- Ends the turn of a loaded handling column, softly, from either side.
- Datum: a 10 mm pin, lying radially in the column's turning plate, on which the part rocks. The plate is 18.2 mm thick, centred on the pin, with a window 26.4 mm along the pin and 28 across it.
- Below: a fixed, upright 16 mm hardened post, whose top is 27 mm under the pin. A fixed disc lies 50 mm under the pin and must stay clear.
- Above: two 40 mm polyurethane bumpers face each other, centred 31 mm over the pin. Their free faces are 19 mm apart; both should be lightly squeezed at rest.
- The swing brings 18 J, which one bumper absorbs in 7.5 mm.
- Yearly need: 40.

The bumper ends at about 2 × 18 J / 7.5 mm = 4.8 kN. As the dog tilts, it bears on the post's top edge, so the levers are 31 mm above the pin and 27 mm below it, and the post pushes with about 5.5 kN. That bends the dog with 150 N m at its weakest place, the pin's hole: about 100 MPa in a section 25.4 mm thick and 20 wide. I take 42CrMo4, since the dog's side also meets the post's hardened edge.

A straight bar is quickest laser-cut from plate. Its one hole is much narrower than the plate is thick, so it is drilled afterwards. Its 20 mm width squeezes each bumper by 0.5 mm, so it doesn't rattle. It reaches 47 mm down, which gives 20 mm of overlap with the post and 3 mm over the disc, and 54 mm up, past the bumpers' upper edge.

In the window it has 0.5 mm on each side along the pin and 4 mm across, enough for the tilt at full squeeze. The 10.1 mm hole turns freely on the pin.

The model, in build123d:

```python
"""Stop dog. Its pin's hole lies on the z axis, and y points up."""

from build123d import *

P16 = 15.88
P19 = 19.05
P25 = 25.4
UP = (0, 0, 1)
BASE_Z = 200
BALLAST_COUNT = 3
BALLAST_Z = BASE_Z + P19
DECK_PLATE_Z = BALLAST_Z + BALLAST_COUNT * P25
STEEL_TOP = DECK_PLATE_Z + P16
FOOT_T = 24.5
RING_H = 35
SEAT_T = 25
DISC_T = 7.5
SEAT_Z = STEEL_TOP + FOOT_T
DISC_Z = SEAT_Z + SEAT_T
RING_Z = DISC_Z + DISC_T
HUB_Z = RING_Z + RING_H
HUB_T = 6
SLEW_Z, SLEW_T = HUB_Z + HUB_T, 18.2  # ground
DOG_W = 20
DOG_GAP = 3
DOG_PIN = (10, 55)
BUMPER_D = 40
BUMPER_BLOCK = (45, 38.1, 44.45)
BUMPER_Z = BUMPER_BLOCK[2] / 2


def at(x, y, z, way=UP):
    """A place whose z points along way: out of the face that a hole or a screw enters."""
    return Plane(origin=(x, y, z), z_dir=way).location


def spots(points, z, way=UP):
    return [at(x, y, z, way) for x, y in points]


def outline(points, plane=Plane.XY):
    """A sketch through the points; a third number rounds that corner."""
    area = sum(a[0] * b[1] - b[0] * a[1] for a, b in zip(points, [*points[1:], points[0]]))
    with BuildSketch(plane) as sketch:
        Polygon(*[p[:2] for p in (points if area > 0 else points[::-1])], align=None)
        for x, y, radius in (p for p in points if len(p) > 2):
            fillet(sketch.vertices().sort_by_distance((x, y, 0))[0], radius)
    return sketch.sketch


def cut(places, profile):
    tool = Solid.revolve(Face(Wire.make_polygon([(r, 0, z) for r, z in profile])), 360, Axis.Z)
    with Locations(*places):
        add(tool, mode=Mode.SUBTRACT)


def drill(places, d, depth):
    cut(places, [(0, 0.5), (d / 2, 0.5), (d / 2, -depth), (0, -depth)])


low, high = RING_Z + DOG_GAP - SLEW_Z - SLEW_T / 2, SLEW_T / 2 + BUMPER_Z + BUMPER_D / 2
with BuildPart() as dog:
    extrude(outline([(-DOG_W / 2, low, 3), (DOG_W / 2, low, 3), (DOG_W / 2, high + 3, 3), (-DOG_W / 2, high + 3, 3)]), amount=P25)
    drill(spots([(0, 0)], P25), DOG_PIN[0] + 0.1, P25)

result = dog.part
```
